- The joint at the front end of a rover's right rocker arm; the bogie pivots on it. One a year.
- Datum: the level pivot axis, at the arm's mid-plane.
- Arm: a plastic pipe, 20 mm outside, in the mid-plane. It comes from the rear, rises 8.5 degrees rearward and aims at the axis. It ends 20 mm from the axis and is bonded, with an M3 cross screw 32 mm from the axis.
- Pivot: an 8 mm bolt in two 8 x 22 x 7 sealed bearings, with a 12 x 14 mm spacer between their inner rings.
- The bogie's joint turns outboard, 2 mm away. Its face has a notch from radius 11.1 to 19.6, 5.6 deep, spanning 120 degrees and centred 17 degrees forward of straight down.
- This part must stop the bogie at 30 degrees each way, against 16 N m.
- Bearing loads up to 1,100 N between the stops; wet grass and dust.

Bearings and spacer add up to 28 mm, which sets the barrel's width; 32 mm across leaves 5 mm around the seats. Their shoulders touch only the outer rings, and a web between them keeps the spacer on the axis.

The pipe's socket is 27 mm outside, 20.3 in the bore and 24 deep, with room for the bond.

A lug that spans 60 degrees leaves 30 each way in the 120-degree notch. It stands 7 mm proud, so 5 mm engage. It begins at radius 11.6, just outside the bearing's seat, so the bearing can still be pressed in. At a mean radius of 15.3 mm the stop's force is 16,000/15.3 = 1,050 N, and the lug's root bends at about 15 MPa.

That root would be weak across printed layers. So the lug runs on as a rib along the whole underside, and the part is printed in PLA lying on it: lug and socket then bend along their layers. The bearing seats are reamed.

The model, in build123d:

```python
"""Right rocker knuckle."""

from functools import cache
from math import cos, radians, sin, tan
from build123d import *

X, Y, Z = Vector(1, 0, 0), Vector(0, 1, 0), Vector(0, 0, 1)
LEAD_IN = 0.5
PRESS = 0.05  # interference of a seat in a printed piece
FRAME_LOW = 160
FRAME_TOP = 270
ROCKER = Vector(0, 203, (FRAME_LOW + FRAME_TOP) / 2)
KNUCKLE, KNUCKLE_WIDTH, COLLAR = 32, 28, 2
BOGIE_INNER = Vector(180, ROCKER.Y, 188)
BOGIE = BOGIE_INNER + Y * (KNUCKLE_WIDTH + COLLAR)
FRONT_END, REAR_PIN = Vector(330, BOGIE.Y, BOGIE.Z), Vector(-235, 258, 174)  # where the pipes aim in the steering housings
KNEE = Vector(55, BOGIE.Y, 105)
PIPE = 20
PIPE_HOLE = 3.2
SOCKET, SOCKET_PLAY, SOCKET_FLOOR, SOCKET_SCREW, SOCKET_MOUTH, SOCKET_FLATS, SOCKET_CHAMFER = 27, 0.3, 20, 32, 44, 25.6, 1
PIPES = {"Rear pipe": (ROCKER, REAR_PIN), "Rocker pipe": (ROCKER, BOGIE_INNER), "Front pipe": (BOGIE, FRONT_END), "Middle pipe": (BOGIE, KNEE)}
B608 = (8, 22, 7)
SPACER_8 = 12
SPACER_PLAY = 0.5  # a web between the bearings keeps each spacer on the axis
LUG_ANGLE, LUG_LEAN, LUG_R, LUG_REACH, LUG_HEIGHT = 60, 17, 11.6, 19, 7  # the bogie's stop, under its knuckle, midway between its pipes


def stand(origin, z=Z, x=None):
    """The place whose z axis points along z."""
    return Location(Plane(origin=origin, z_dir=z, x_dir=x))


def polar(r, angle):
    return (r * cos(radians(angle)), r * sin(radians(angle)))


def rod(start, way, d, length, mode=Mode.ADD):
    with Locations(stand(start, way)):
        Cylinder(d / 2, length, align=(Align.CENTER, Align.CENTER, Align.MIN), mode=mode)


def cone(start, way, d0, d1, length, mode=Mode.ADD):
    with Locations(stand(start, way)):
        Cone(d0 / 2, d1 / 2, length, align=(Align.CENTER, Align.CENTER, Align.MIN), mode=mode)


def hole(start, way, d, depth):
    rod(start, way, d, depth, Mode.SUBTRACT)


def seat(start, way, d, depth):
    """A bore with a lead-in."""
    hole(start, way, d, depth)
    cone(start, way, d + 2 * LEAD_IN, d, LEAD_IN, Mode.SUBTRACT)


def bearing_seats(start, way, bearing, width, spacer=SPACER_8):
    """A seat at each end of a hub, with shoulders that touch the outer rings only, and cones that lead the spacer into the web between them."""
    _, outside, deep = bearing
    shoulder, web = outside - 3, spacer + SPACER_PLAY
    hole(start, way, web, width)
    for face, inward in ((Vector(start), way), (Vector(start) + way * width, -way)):
        seat(face, inward, outside - PRESS, deep)
        cone(face + inward * deep, inward, shoulder, web, (shoulder - web) / 2 * tan(radians(32)), Mode.SUBTRACT)


def heading(pipe):
    start, end = PIPES[pipe]
    return (end - start).normalized()


def across(way):
    """The level direction, toward the outside, in which a socket's screw lies."""
    level = Z.cross(way).normalized()
    return level if level.Y > 0 else -level


def socket_boss(centre, way, start=0):
    rim = SOCKET_MOUTH - SOCKET_CHAMFER
    rod(Vector(centre) + way * start, way, SOCKET, rim - start)
    cone(Vector(centre) + way * rim, way, SOCKET, SOCKET - 2 * SOCKET_CHAMFER, SOCKET_CHAMFER)


def socket_bore(centre, way):
    """The pipe's bore, and the cross hole with its two spot faces."""
    seat(Vector(centre) + way * SOCKET_MOUTH, -way, PIPE + SOCKET_PLAY, SOCKET_MOUTH - SOCKET_FLOOR)
    screw, side = Vector(centre) + way * SOCKET_SCREW, across(way)
    hole(screw - side * SOCKET / 2, side, PIPE_HOLE, SOCKET)
    for s in (-1, 1):
        hole(screw + side * s * SOCKET_FLATS / 2, side * s, 7.5, 3)


def sector(r0, r1, angle, y):
    """A piece of a ring that hangs under the y axis and leans forward."""
    with BuildSketch(Plane(origin=(0, y, 0), x_dir=-X, z_dir=Y)) as sketch:
        Circle(r1)
        Circle(r0, mode=Mode.SUBTRACT)
        Polygon((0, 0), *(polar(3 * r1, -90 - LUG_LEAN + k * angle / 2) for k in (-1, 0, 1)), align=None, mode=Mode.INTERSECT)
    return sketch.sketch


@cache
def make_left_rocker_knuckle():
    half, way = KNUCKLE_WIDTH / 2, -heading("Rocker pipe")
    with BuildPart() as piece:
        rod((0, -half, 0), Y, KNUCKLE, KNUCKLE_WIDTH)
        socket_boss((0, 0, 0), way)
        extrude(sector(LUG_R, LUG_REACH, LUG_ANGLE, -half), KNUCKLE_WIDTH + LUG_HEIGHT)
        socket_bore((0, 0, 0), way)
        bearing_seats((0, -half, 0), Y, B608, KNUCKLE_WIDTH)
    return piece.part


left = make_left_rocker_knuckle()

with BuildPart() as piece:
    add(left)
    mirror(about=Plane.XZ, mode=Mode.REPLACE)

result = piece.part
```
